A plastic shoe presses up from below into the slack run of the planting chain and takes up its wear. I need the support that holds the shoe to the frame.

Heights are from the top of the frame rail, a steel box section 40 mm high. With a new chain the shoe's M5 bolt stands 124 mm up. As the chain stretches, the shoe has to be moved up by as much as 20 mm and clamped again. The shoe is 20 mm wide, and its near face must stand 6 mm off the rail's inner side face.

When the machine reverses, this run of chain pulls taut and pushes on the shoe with about 85 N when the chain is new and 150 N when the shoe is 20 mm up, downward and tilted 27 degrees along the machine. Grease and dust are normal. One per machine, 300 a year.

The 6 mm between rail and shoe is simply one plate thickness, so the bracket is a flat piece of 6 mm S235, laser cut and welded to the rail's side. It has no bends.

Its foot is 22 mm wide and laps 30 mm down the rail, which gives two good side welds. The top ends in a 10 mm radius, 154 mm above the rail.

A 5.5 mm slot lets the M5 bolt rise 20 mm for wear. It also runs 8 mm below the new-chain position, so the shoe can be dropped while the chain is fitted. At the top, 7 mm of metal remains round the slot.

The load is light. It is worst with the shoe 20 mm up. Its tilted part, 68 N at 144 mm, and the shoe's 13 mm offset to the side together stress the plate at the rail's top by about 35 MPa, and S235 yields at 235. The other part, 134 N, pushes the shoe down the slot, and only the bolt's grip holds it there. With greasy faces, at a friction of 0.1 on each side of the plate, that takes a clamping force of 0.67 kN. The bolt clamps through the plastic shoe, which creeps and in time loses about half the force, so 1 kN at the start is too little. The bolt must be tightened to 2 kN, with about 2 Nm on top of the lock nut's own drag. Under a 10 mm washer that is 35 MPa, about half of what acetal yields at. The 1 kN that remains holds 200 N, so the shoe stays where it is clamped.

The part in build123d (millimetres):

```python
"""Shoe bracket. The origin is the bolt's place with a new chain, 124 above the rail's top, on the plane of the rail's side face; x points forward, y up and z from the rail to the shoe."""

from math import acos, atan2, cos, degrees, dist, radians, sin
from build123d import *

def polar(p, r, angle):
    return (p[0] + r * cos(radians(angle)), p[1] + r * sin(radians(angle)))


def heading(p, q):
    return degrees(atan2(q[1] - p[1], q[0] - p[0]))


def beside(p, angle, along, across):
    return polar(polar(p, along, angle), across, angle + 90)


O = (0, 0)
TYRE_D = 420
AXLE = (0, TYRE_D / 2)
CASE_L, CASE_DROP = 381, 30
PIVOT = polar(AXLE, CASE_L, CASE_DROP)
RAIL_Z = 330
MODULE = 2
PINION = 17
REVERSE = 51
MIDDLE = 57
FINAL_PINION = 18
FINAL = 61
BOX_LEAN = 69
THIRD_AT = MODULE * (FINAL + FINAL_PINION) / 2
SECOND_AT = THIRD_AT + MODULE * (MIDDLE + PINION) / 2
INPUT_AT = SECOND_AT + MODULE * (REVERSE + PINION) / 2
FORK_L = 45
THIRD, SECOND, INPUT, SHIFT_ROD = (polar(PIVOT, at, BOX_LEAN) for at in (THIRD_AT, SECOND_AT, INPUT_AT, INPUT_AT + FORK_L))
CRANK = (120, 450)
SHOE_TRAVEL = 20
PLANTING_SHOE = (143, -25.2)


def outline(*circles):
    """The face inside a line drawn taut round circles (x, y, r), anticlockwise; r 0 is a corner, a negative r a hollow."""
    spans, edges = [], []
    for a, b in zip(circles, circles[1:] + circles[:1]):
        normal = heading(a, b) - degrees(acos((a[2] - b[2]) / dist(a[:2], b[:2])))
        spans.append((polar(a, a[2], normal), polar(b, b[2], normal), normal))
    for circle, (_, arrive, before), (leave, end, after) in zip(circles, spans[-1:] + spans, spans):
        sweep_angle = (after - before) % 360 if circle[2] > 0 else -((before - after) % 360)
        if dist(arrive, leave) > 1e-6:
            edges.append(Edge.make_three_point_arc(arrive, polar(circle, circle[2], before + sweep_angle / 2), leave))
        edges.append(Edge.make_line(leave, end))
    return Face(Wire(edges))


def slot(a, b, width):
    return outline((*a, width / 2), (*b, width / 2))


def disc(d, p=O):
    return Face(Wire.make_circle(d / 2, Plane((*p, 0))))


def pierced(face, *openings):
    """The face less round holes (x, y, d) and windows."""
    return face.cut(*(o if isinstance(o, Face) else disc(o[2], o[:2]) for o in openings)).faces()[0] if openings else face


def pad(face, z0, z1, mode=Mode.ADD, taper=0):
    """Extrudes a sketch between two heights, in the part being built."""
    extrude(Pos(Z=z0) * face, z1 - z0, dir=(0, 0, 1), mode=mode, taper=taper)


def plate(t, face, *openings):
    with BuildPart() as piece:
        pad(pierced(face, *openings), 0, t)
    return piece.part


PLANTING_SHOE_AT = beside(CRANK, heading(CRANK, SECOND), *PLANTING_SHOE)

foot = RAIL_Z - PLANTING_SHOE_AT[1] - 10

result = plate(6, outline((-10, foot, 0), (12, foot, 0), (0, SHOE_TRAVEL, 10)), slot((0, -8), (0, SHOE_TRAVEL), 5.5))
```
